A capping chuck has four jaws worked by an air piston. This part hangs the chuck on its spindle, closes the piston's cylinder at the top and covers the moving jaws.

- Datum: the chuck's mouth and axis.
- The chuck body is 51.9 mm across and 60 mm high. Its top has four M4 threads, 12 mm deep, on a 22 mm radius, and an O-ring in a recess 37.2 mm across that seals against this part.
- The spindle's nose comes from above: M12 × 1.25, 15 mm long, with an air hole through it. Its shoulder is 76 mm above the datum.
- The spindle housing ends at 104 mm. A fixed plate comes within 64 mm of the axis.
- Loads: 0.6 MPa inside the O-ring, 2.5 N m, 375 rpm.
- Syrup splashes and daily wiping. 60 a year.

Air inside the O-ring lifts the lid with 0.6 × 1,087 mm² = 650 N, or 163 N on each of four M4 screws, which is easy for them. So one turned cup can do all three jobs: a thick lid for the thread and the seal, and a thin skirt round the jaws.

The lid is 16 mm thick, from the body's top at 60 mm to the spindle's shoulder at 76 mm. It takes the whole 15 mm nose, and the air comes straight through to the piston. A parallel thread leaks air, so the nose goes in with thread sealant, which also locks it. The screws are countersunk, so nothing stands out while it spins.

The skirt reaches down to the mouth. It has a 52 mm bore that slips over the body and a 3 mm wall, which makes it 58 mm outside, well clear of the fixed plate. A chamfer breaks the top edge.

I turn it from 304 bar and polish it, since it gets splashed with syrup and must wipe clean.

The part in build123d (millimetres):

```python
"""Chuck cup."""

import math
from build123d import *

DOWN = (0, 0, -1)
RIGHT = (1, 0, 0)
BACK = (0, 1, 0)
STANDING = (Align.CENTER, Align.CENTER, Align.MIN)
CLEAR = {3: 3.4, 4: 4.5, 5: 5.5, 6: 6.6, 8: 9, 10: 11, 12: 13.5}  # ISO 273, medium


def polar(radius, angle, z=0):
    return (radius * math.cos(math.radians(angle)), radius * math.sin(math.radians(angle)), z)


def ring(radius, z=0, count=4, start=45):
    return [polar(radius, start + k * 360 / count, z) for k in range(count)]


def level(points, z):
    return [(p[0], p[1], z) for p in points]


CHUCK_D = 52
CHUCK_H = 60
CHUCK_SCREWS = ring(22)
CUP_T = 16


def facing(point, way, x_dir=None):
    """A place whose z points along way."""
    return Location(Plane(point, x_dir=x_dir or (BACK if abs(way[0]) > 0.9 else Vector(RIGHT) - Vector(way) * way[0]), z_dir=way))


def hole(d, points, way, depth):
    with Locations(*[facing(p, way) for p in points]):
        Cylinder(d / 2, depth, align=STANDING, mode=Mode.SUBTRACT)


def countersunk(m, points, way, depth):
    """Clearance holes for ISO 10642 screws."""
    hole(CLEAR[m], points, way, depth)
    with Locations(*[facing(p, way) for p in points]):
        Cone(1.12 * m, CLEAR[m] / 2, 1.12 * m - CLEAR[m] / 2, align=STANDING, mode=Mode.SUBTRACT)


def lathe(profile, edge=0.5, mode=Mode.ADD):
    """Revolves (radius, z) points about z, with the square outside corners chamfered."""
    points, cut = [Vector(r, 0, z) for r, z in profile], []
    sense = sum(a.cross(b).Y for a, b in zip(points, points[1:] + points[:1]))
    for a, b, c in zip(points[-1:] + points, points, points[1:] + points[:1]):
        u, v = b - a, c - b
        square = edge and b.X > 0 and u.cross(v).Y * sense > 0 and abs(u.dot(v)) < 1e-6 and min(u.length, v.length) > 2.4 * edge
        cut += [b - u.normalized() * edge, b + v.normalized() * edge] if square else [b]
    revolve(Face(Wire.make_polygon(cut)), Axis.Z, mode=mode)


r, top = CHUCK_D / 2, CHUCK_H + CUP_T
with BuildPart() as part:
    lathe([(r, 0), (r + 3, 0), (r + 3, top - 1.5), (r + 1.5, top), (6, top), (6, CHUCK_H), (r, CHUCK_H)])
    countersunk(4, level(CHUCK_SCREWS, top), DOWN, CUP_T)

result = part.part
```
